The carrying handle of a suitcase folds against the front wall. This piece is its skeleton, under a rubber grip 5 mm thick all round. Sizes are in mm, x from the handle's middle, heights from the pivot axis.

- Pivots: two riveted brackets centred at x = ±46, each 14 wide, with a channel 6.6 wide and 6.6 high. They are placed over the core's ends. Their tops are at height 4.8.
- Locks begin at x = ±73, and the covered handle must fold between them.
- Hand opening inside the rubber: at least 95 long, and 30 high above the brackets.
- Load: 300 N upward, at worst all at mid-grip, without lasting bend.
- The rubber must bond to it, and its bare ends get wet.
- One per case, 20,000 a year.

One bent wire can be frame and pivots together, with no joint to fail. The channels take 6 mm wire with 0.6 mm of play.

The legs stand at x = ±62. With the rubber on, they leave 108 mm for the hand and end at x = ±70, clear of the locks. The crossbar's centre is 46 mm above the axis, which leaves 33 mm over the brackets.

At the bottom the wire turns inward and runs to x = ±36, right through each bracket and 3 mm beyond.

With 300 N at mid-grip and the brackets bearing at their outer edges, the crossbar sees 150 x 53 / 21.2 mm³ = 375 MPa. Soft steel would take a set, so I use C45 as drawn, which yields above 500 MPa. The bends are open, 10 mm radius at the pivots and 20 mm at the grip, measured on the wire's centre line.

Brass plating protects the ends and bonds the rubber.

The model, in CadQuery:

```python
"""Handle core."""

import cadquery as cq

CORE_D = 6
CORE_R = 10
ARCH_R = 20
HANDLE_W = 124
HANDLE_H = 46
LINK_L = 26

x = HANDLE_W / 2

path = (
    cq.Workplane("XY")
    .moveTo(x - LINK_L, 0)
    .lineTo(x - CORE_R, 0)
    .tangentArcPoint((x, CORE_R), relative=False)
    .lineTo(x, HANDLE_H - ARCH_R)
    .tangentArcPoint((x - ARCH_R, HANDLE_H), relative=False)
    .lineTo(-x + ARCH_R, HANDLE_H)
    .tangentArcPoint((-x, HANDLE_H - ARCH_R), relative=False)
    .lineTo(-x, CORE_R)
    .tangentArcPoint((-x + CORE_R, 0), relative=False)
    .lineTo(-x + LINK_L, 0)
    .wire()
)

result = cq.Workplane("YZ", origin=(x - LINK_L, 0, 0)).circle(CORE_D / 2).sweep(path)
```
